- What it does: closes the window of a steel housing on a machine's side, and hides what is behind.
- Window corners, y along the machine and z from the floor, in mm: (-238, 692), (182, 692), (192, 604), (-186, 604).
- It lies against the flat inner face round this window.
- It is put in from behind, through an opening in the side panel with the same shape, 8 mm larger on every side.
- Loads: a push by hand.
- Surroundings: coolant mist, and a workshop whose temperature may change by 30 °C.
- Needed: 120 a year.

A dark flat plate is enough here, so I cut it by laser from 3 mm opaque black acrylic; a smoked one could be seen through. The laser follows the slanted outline without a tool and leaves a smooth edge.

The plate must be larger than the window to have a bonding land, yet still pass the opening behind it. I let it overlap the window by 7 mm all round, which leaves 1 mm to the opening on every side. That makes it 102 mm high, about 439 mm long at the top and 390 mm at the bottom.

Over 30 °C the top edge grows about 0.9 mm, some 0.8 mm more than the steel. A rigid glue line would strain the plate, so the land is meant for foam tape, which gives. There are no screw holes, where acrylic tends to crack.

CAD program (CadQuery, mm):

```python
"""Console pane, drawn lying flat: x is the machine's y, y is the height from the floor, and the top face goes against the housing."""

import cadquery as cq

CONSOLE_WINDOW = [(-238, 692), (182, 692), (192, 604), (-186, 604)]
PANE_T, PANE_LAP = 3, 7

pane = (
    cq.Workplane("XY")
    .polyline(CONSOLE_WINDOW)
    .close()
    .offset2D(PANE_LAP, "intersection")
    .extrude(PANE_T)
)

result = pane
```
